- Keeps a toothed ring from lifting off its seat. The ring sets a robotic mower's cutting height and must turn freely by hand.
- Datum: the ring's axis and top face; angle 0 points to the gear that drives it.
- Ring: neck 82.5 across above its teeth; teeth 92 across, tops at z −4. It may lift 1 mm at most.
- Through its middle passes a threaded cup, 78 across, which slides up and down.
- Driving gear: axis 78 away, 72 across, tops also at z −4.
- Fixed posts: three at radius 55, at 60°, 180° and 300°, 7.6 across, tops at z −14, with 2.8 pilot holes.
- Load: 75 N upward when the mower grounds on its cutter guard.
- Inside a sealed housing. 20,000 a year.

The part is a flat ring with three ears, moulded in PP-GF30 for stiffness. It is 3 mm thick and lies 0.6 above the toothed ring, so that the ring turns freely but cannot lift by 1 mm. Its bore of 79 lets the cup pass.

A lip hangs 3 mm down round the ring's neck with about 0.3 of play. It steadies the ring and ends 1.6 above both gears' teeth.

The posts end 14 below, so each ear has a hollow cup that reaches down to its post. The screw sits at the bottom, on 2.5 mm of plastic, and a 13 mm screw still bites 10.5 deep. The cups pass outside the teeth with about 3 mm to spare.

At 75 N each screw takes 25 N. Where an ear meets the ring, 25 × 6.5 / (24 × 3² / 6) gives 4.5 MPa.

CAD program (CadQuery, mm):

```python
"""Retainer. It lies about the ring's axis; the ring's top face, the brief's z = 0, is at z = 146 here."""

import cadquery as cq

WALL = 3
CLEAR = 4.0
DRUM_TOP = 130
DRUM_POST_R = 55
MODULE = 2
RING_TEETH = 44
RING_TOP = 146
RETAINER_Z = RING_TOP + 0.6


def posts(z0):
    return cq.Workplane("XY", origin=(0, 0, z0)).polarArray(DRUM_POST_R, 60, 360, 3)


def retainer_cups(depth):
    z0, z1 = DRUM_TOP + 2 + 1.25 * depth, RETAINER_Z + WALL + depth
    return posts(z0).circle(11.6 / 2 - depth).extrude(z1 - z0, taper=-1.5)


r, z = MODULE * (RING_TEETH / 2 - 1.25), RETAINER_Z
retainer = (
    cq.Workplane("XZ")
    .polyline([(r - 2, z), (r, z), (r + 0.05, z - 3), (r + 2.2, z - 3), (r + 2.3, z), (r + 7, z), (r + 7, z + WALL), (r - 2, z + WALL)])
    .close()
    .revolve(360, (0, 0, 0), (0, 1, 0))
)

ear = (
    cq.Workplane("XY", origin=(0, 0, z))
    .polyline([(r + 4, -13), (DRUM_POST_R + 8, -7), (DRUM_POST_R + 8, 7), (r + 4, 13)])
    .close()
    .extrude(WALL)
    .edges("|Z")
    .edges(">X")
    .fillet(5)
)
for angle in (60, 180, 300):
    retainer = retainer.union(ear.rotate((0, 0, 0), (0, 0, 1), angle))

retainer = (
    retainer.union(retainer_cups(0))
    .cut(retainer_cups(2))
    .cut(posts(DRUM_TOP).circle(CLEAR / 2).extrude(z - DRUM_TOP))
)

result = retainer
```
